Fibre ends in an unused optical module must stay clean through shipping and until a cord is connected. We need a reusable closure, 50,000 a year.

- It closes two square ports, 6.25 mm apart on their axes. Each is 4.84 mm wide at the mouth and narrows to 4.70 at 8 mm depth. Above each port is a slot for the cord's latch, open to the front and on top. At the front it is 2.4 to 3.4 mm wide and reaches 5.2 mm above the port's axis.
- In the middle of each port stands a steel barrel, 2.92 mm in diameter, its end 7.1 mm behind the mouth. The fibre is inside it. Nothing may push on the barrel.
- A handle's arms pass on both sides of the ports, 14.3 mm apart.
- It goes in and out by finger and thumb and must not fall out when the module is shaken.
- It must not shed dust.

Holding by friction without a catch calls for rubber. EPDM, pressed in one piece, grips the ports and doesn't scratch them.

Two pegs, 8 long, enter the ports. They are 5.0 wide and taper with the port, so they are about 0.16 tight along the whole length. In height they are only 4.6 and stay free, which keeps the push light. The ends are chamfered 0.3 to find the ports.

Each peg has a bore 3.0 in diameter and 5 deep in its end. It passes 0.9 over the barrel, so the fibre's opening is covered. The play is under 0.1 a side and the squeezed walls take up much of it, so contact must be checked on samples.

The cap is 13 wide, 6.6 high and 3.5 thick. It overlaps the square mouths, passes between the handle's arms with 0.65 each side, and gives finger and thumb something to hold. It ends 3.3 above the ports' axes, so the top 1.9 of each latch slot stays open. Dust can come in there and pass over the pegs. Only the bores over the barrels then shield the fibres, and with their play they are a cover, not a seal.

So the plug as drawn doesn't surely keep the fibre ends clean, and the cap must change. It must rise to 6.2 above the ports' axes, and its top 1 mm must run back over the ports as a lip, as wide as the cap and 8 long. The slots are open on top for about 7 behind the mouths, so the lip, lying on the module 5.2 above the axes, covers them.

CAD program (OpenSCAD, mm):

```openscad
// Dust plug.

$fn = 96;

PORT_PITCH = 6.25;
PORT_YS = [PORT_PITCH / 2, -PORT_PITCH / 2]; // transmit, receive
SLIDE_DRAFT = 0.5;

CAP_L = 3.5;
CAP_W = 13;
CAP_H = 6.6;
CAP_R = 0.3;
CAP_DRAFT = 1;

PEG_L = 8;
PEG_W = 5;
PEG_H = 4.6;
PEG_R = 0.6;
PEG_LEAD = 0.3;
PEG_BORE = 3;
PEG_BORE_L = 5;

EPS = 0.01;

function lean(height, angle) = height * tan(angle);

// Hull of a child placed at each corner centre of a rounded rectangle
module hull_corners(size, r) {
    hull()
        for (x = [-1, 1], y = [-1, 1])
            translate([x * (size[0] / 2 - r), y * (size[1] / 2 - r), 0])
                children();
}

module cap() {
    translate([0, 0, -CAP_L])
        hull_corners([CAP_H, CAP_W], CAP_R)
            cylinder(h = CAP_L, r1 = CAP_R - lean(CAP_L, CAP_DRAFT), r2 = CAP_R);
}

module peg() {
    shank_l = PEG_L - PEG_LEAD;
    shank_r = PEG_R - lean(shank_l, SLIDE_DRAFT);
    tip_r = PEG_R - lean(PEG_L, SLIDE_DRAFT) - PEG_LEAD;

    hull_corners([PEG_H, PEG_W], PEG_R) {
        // the root sinks into the cap
        translate([0, 0, -EPS])
            cylinder(h = shank_l + EPS, r1 = PEG_R + lean(EPS, SLIDE_DRAFT), r2 = shank_r);
        translate([0, 0, shank_l])
            cylinder(h = PEG_LEAD, r1 = shank_r, r2 = tip_r);
    }
}

module bore() {
    translate([0, 0, PEG_L - PEG_BORE_L])
        cylinder(
            h = PEG_BORE_L + EPS,
            r1 = PEG_BORE / 2,
            r2 = PEG_BORE / 2 + lean(PEG_BORE_L + EPS, SLIDE_DRAFT)
        );
}

difference() {
    union() {
        cap();
        for (y = PORT_YS)
            translate([0, y, 0])
                peg();
    }
    for (y = PORT_YS)
        translate([0, y, 0])
            bore();
}
```
